Front half of the housing for a small tilting camera. Work from the tilt axis (x), with the lens looking forward; all in mm.

The camera tilts from level to 90° down between two cheeks whose inner faces stand at x ±12.7. It turns on a fixed hollow spigot at each side, about 8.2 across; this half provides the front half of both bearings. The aircraft's underside is 13.3 above the axis, the ground 21.5 below, and a bridge stands 8.5 behind.

Inside sits a camera module, 8.5 square from 3.6 to 8.1 ahead of the axis, with a lens barrel 7 across. Behind it the fixed tilt motor, 6 across, lies on the axis from x = 0 out through the spigot at +x; its shaft turns the rear half. The module's lead leaves through the other spigot. A black faceplate, 19.2 × 12 × 1, covers the front. The rear half meets this one in the plane of the axis, with 1.4 screws at (−7.5, 5.5) and (7.5, −5.5) and 1.2 pins at the mirrored places. The whole camera weighs 4 g. Yearly: 60,000.

At 4 g the load is nothing, so this is a thin ABS shell, injection moulded and parted at its rim.

It is 24.6 mm wide, which leaves 0.4 mm to each cheek, and 14.6 mm high. The front face stands 9.9 mm ahead of the axis. Its farthest corner swings at about 12 mm radius and stays over 9 mm off the ground. The sides slope in by 27° toward the faceplate.

The faceplate sits in a pocket 0.7 mm deep with 0.05 mm all round for adhesive. Two ribs stop the module from turning, with 0.1 mm a side at their tips and 0.05 mm at their roots, and the barrel passes a 7.1 mm hole.

Screw and pin bosses run out into the top and bottom walls, which stiffens them in little room. Their holes from the rim end 4.5 mm deep, and beyond that a plain boss would be solid, 3.3 mm thick against a wall of 1.1, and would leave a sink mark in the top or bottom face. So all four bosses are also cored from the front, 1 mm across at the end and 3.5 mm deep from the floor of the faceplate's pocket, which leaves 1.2 mm between the two holes and at most 1.4 mm to the outer face. The front holes stand 0.2 mm nearer the middle than those from the rim, so that the faceplate hides them whole. Deeper holes from the rim would not do: a core pin 1.1 mm across and 8 mm long would bend. The pin holes are 1.34 mm, so the halves line up before the screws bite. Half-round bearings of 8.4 mm open at the rim and need no slides.

The model, in FreeCAD:

```python
"""Camera front. The origin is on the tilt axis, which is X; the lens looks along +Z and the top is toward +Y."""

import math
import FreeCAD as App
import Part
from FreeCAD import Vector

THIN = 1.1  # wall
DRAFT = 0.7  # degrees, ribs and bosses
GLUE = 0.05  # bond line
SMALL_PILOT = 1.1
SMALL_BOSS = 3.2
LONG_PILOT = 4.5
CAMERA_W, CAMERA_H, CAMERA_KNEE, CAMERA_FACE = 24.6, 14.6, 6.8, 9.9
FACE_W = 19.2
FACE_H = 12
LENS_D = 7
CAMERA_SCREWS = [(-7.5, 5.5), (7.5, -5.5)]  # (x, y), one beside each trunnion
CAMERA_PINS, CAMERA_PIN = [(-x, z) for x, z in CAMERA_SCREWS], (1.2, 1.6)
SPIGOT_D = 8.3
FRONT_CORE, FRONT_CORE_IN = (1, 3.5), 0.2  # width and depth of the bosses' front holes, and their shift toward the middle


def tan(degrees):
    return math.tan(math.radians(degrees))


def post(x, y, d, z0, z1, draft=DRAFT):
    """A boss or a cored hole, d across at z1 and wider toward its root at z0."""
    height, foot, way = abs(z1 - z0), Vector(x, y, z0), Vector(0, 0, z1 - z0)
    if draft:
        return Part.makeCone(d / 2 + height * tan(draft), d / 2, height, foot, way)
    return Part.makeCylinder(d / 2, height, foot, way)


def drafted(oblong, z0, z1, lean, at=None, inset=0):
    """A prism on an oblong (x0, x1, y0, y1, corner radius) that holds at height at. Its walls stand in by inset and lean
    inward by lean degrees as they rise; lean is one number, or a pair for the walls that face X and those that face Y."""
    x0, x1, y0, y1, given = oblong
    at = z0 if at is None else at
    lean_x, lean_y = lean if isinstance(lean, tuple) else (lean, lean)
    shifts = [(inset + (z - at) * tan(lean_x), inset + (z - at) * tan(lean_y)) for z in (z0, z1)]
    radii = [given - (sx + sy) / 2 for sx, sy in shifts]
    rounded = given > 0 and min(radii) > 0.15
    ways = [Vector(0, -1, 0), Vector(1, 0, 0), Vector(0, 1, 0), Vector(-1, 0, 0)]

    rings, faces = [], []
    for z, (sx, sy), r in zip((z0, z1), shifts, radii if rounded else (0, 0)):
        left, right, bottom, top = x0 + sx, x1 - sx, y0 + sy, y1 - sy
        ring = []
        for i, (x, y) in enumerate([(left, bottom), (right, bottom), (right, top), (left, top)]):
            p, a, b = Vector(x, y, z), ways[i], ways[(i + 1) % 4]
            start, end = p - a * r, p + b * r
            centre = start + b * r
            arc = Part.Arc(start, centre + (p - centre) * math.sqrt(0.5), end).toShape() if rounded else None
            ring.append((start, end, arc, centre))
        edges = []
        for i, (start, end, arc, centre) in enumerate(ring):
            if rounded:
                edges.append(arc)
            edges.append(Part.LineSegment(end, ring[(i + 1) % 4][0]).toShape())
        faces.append(Part.Face(Part.Wire(edges)))
        rings.append(ring)

    for i, (low, high) in enumerate(zip(*rings)):
        next_low, next_high = rings[0][(i + 1) % 4], rings[1][(i + 1) % 4]
        faces.append(Part.Face(Part.makePolygon([low[1], next_low[0], next_high[0], high[1], low[1]])))
        if rounded and lean_x == lean_y:
            faces.append(Part.LineSegment(low[0], high[0]).toShape().revolve(low[3], Vector(0, 0, 1), 90))
        elif rounded:
            faces.append(Part.makeRuledSurface(low[2], high[2]))
    return Part.Solid(Part.Shell(faces))


def rib(x0, x1, y0, y1, z0, z1):
    """A drafted rib that has these sizes at its tip z1 and its root at z0."""
    return drafted((x0, x1, y0, y1, 0), min(z0, z1), max(z0, z1), DRAFT if z1 > z0 else -DRAFT, at=z1)


def pair(shape):
    return [shape, shape.mirror(Vector(0, 0, 0), Vector(1, 0, 0))]


def camera_box(wall=0):
    half_w, half_h = CAMERA_W / 2, CAMERA_H / 2
    oblong = (-half_w, half_w, -half_h, half_h, 1.9)
    walls = drafted(oblong, -wall, CAMERA_KNEE, 1, at=0, inset=wall)
    return walls.fuse(drafted(oblong, CAMERA_KNEE, CAMERA_FACE - 1.6 * wall, (27, 4), inset=wall + CAMERA_KNEE * tan(1)))


def trunnion_bores():
    return pair(Part.makeCylinder(SPIGOT_D / 2 + 0.06, 4, Vector(CAMERA_W / 2 - 2.5, 0, 0), Vector(1, 0, 0)))


def camera_front_skin():
    recess = (-FACE_W / 2, FACE_W / 2, -FACE_H / 2, FACE_H / 2, 1.3)
    return camera_box().cut(drafted(recess, CAMERA_FACE - 0.7, CAMERA_FACE + 1, 0, inset=-GLUE))


def to_wall(place, wide):
    """The plan of a boss or a well that runs out through the housing's nearer wall."""
    x, y = place
    y0, y1 = sorted((y - math.copysign(wide / 2, y), math.copysign(CAMERA_H, y)))
    return (x - wide / 2, x + wide / 2, y0, y1, wide / 2 - 0.1)


front = camera_front_skin().cut(camera_box(THIN))
for place in CAMERA_SCREWS + CAMERA_PINS:  # bosses joined to the wall
    boss = drafted(to_wall(place, SMALL_BOSS), 0, CAMERA_FACE - 1.5, -DRAFT)
    front = front.fuse(boss.common(camera_box(THIN / 2)))
front = front.removeSplitter()
for places, d in ((CAMERA_SCREWS, SMALL_PILOT), (CAMERA_PINS, CAMERA_PIN[0] + 0.14)):
    for x, y in places:
        front = front.cut(post(x, y, d, -1, LONG_PILOT, 0))
for x, y in CAMERA_SCREWS + CAMERA_PINS:  # against sink marks, under the faceplate
    y -= math.copysign(FRONT_CORE_IN, y)
    front = front.cut(post(x, y, FRONT_CORE[0], CAMERA_FACE, CAMERA_FACE - 0.7 - FRONT_CORE[1]))
for shape in pair(rib(4.35, 5.5, -2, 2, CAMERA_FACE - 1.5, 4.4)):  # clock the camera module
    front = front.fuse(shape)
for shape in [post(0, 0, LENS_D + 2 * GLUE, 5, 12, 0), *trunnion_bores()]:
    front = front.cut(shape)

result = front.removeSplitter()
Part.show(result)
```
